Under a vacuum chamber, a motor's speed board has to hang from a fixed steel plate. Design what holds it.

Take x from the board's centre line, y from its back face and z from the plate's underside. The board is 100 mm wide and reaches from z = -15 to -215. It has six holes, at x = ±44 and z = -21, -115 and -209, and sits on 10 mm standoffs whose M4 studs are 6 mm long. The plate has two M4 threads at x = -20 and +30, y = 0. An air cylinder's flat side stands behind the board, at y = 19.

The motor cable must be tied down about 60 mm below the board, on a 16 mm square adhesive base, so that it can't pull on the socket. Allow 0.5 kg for board and parts. The air is dry; the cylinder gives small knocks. Yearly need: 25.

One bent sheet does this: a short flange under the plate and a long panel behind the board. It is cut by laser from 2 mm DC01 and folded once, then zinc-plated against rust.

The panel is 100 mm wide, like the board, and its face lies 10 mm behind it, where the standoffs end. Six M4 threads are tapped straight into the sheet. Two millimetres give nearly three turns, enough for half a kilogram, and save nuts on the side where the cylinder is. The studs end at y = 16, so 3 mm stay free.

The flange turns toward the board and is 20 mm wide. Its two 4.5 mm holes lie 10 mm in front of the panel, clear of the bend. The board later hides these screws, so the hanger goes up first.

Below the board the panel runs on for 70 mm. That is room for the cable's tie base.

CAD program (CadQuery, mm):

```python
"""Board hanger. Carries the speed board under the tie plate.

The brief's zero lies at x = 4, y = 58, z = 560 here; the axes point the same way.
"""

import cadquery as cq

CLEAR = {3: 3.4, 4: 4.5, 5: 5.5, 6: 6.6, 8: 9, 10: 11, 12: 13.5, 16: 17.5}


def grid(us, vs):
    return [(u, v) for u in us for v in vs]


TIE_PLATE_Z = 560
SPEED_BOARD_AT, SPEED_BOARD_W, SPEED_BOARD_H, SHORT_STANDOFF = (4, 58, 445), 100, 200, 10
SPEED_BOARD_HOLES, HANGER_T, HANGER_SCREWS = grid((-44, 44), (-94, 0, 94)), 2, grid((-16, 34), [58])
HANGER_APRON = 70  # where the board's cables are tied

x, y, z = SPEED_BOARD_AT
face = y + SHORT_STANDOFF
back = face + HANGER_T
under = TIE_PLATE_Z - HANGER_T
bottom = z - SPEED_BOARD_H / 2 - HANGER_APRON

# Folded sheet, with an inside radius of its thickness
hanger = (
    cq.Workplane("YZ", origin=(x - SPEED_BOARD_W / 2, 0, 0))
    .polyline([
        (face - 18, under),
        (face, under),
        (face, bottom),
        (back, bottom),
        (back, TIE_PLATE_Z),
        (face - 18, TIE_PLATE_Z),
    ])
    .close()
    .extrude(SPEED_BOARD_W)
)
hanger = hanger.edges("|X").edges(cq.selectors.NearestToPointSelector((x, face, under))).fillet(HANGER_T)
hanger = hanger.edges("|X").edges(cq.selectors.NearestToPointSelector((x, back, TIE_PLATE_Z))).fillet(2 * HANGER_T)

screw_holes = (
    cq.Workplane("XY", origin=(0, 0, under))
    .pushPoints(HANGER_SCREWS)
    .circle(CLEAR[4] / 2)
    .extrude(HANGER_T)
)
board_holes = (
    cq.Workplane("XZ", origin=(x, back, z))
    .pushPoints(SPEED_BOARD_HOLES)
    .circle(4 / 2)
    .extrude(HANGER_T)
)

result = hanger.cut(screw_holes).cut(board_holes)
```
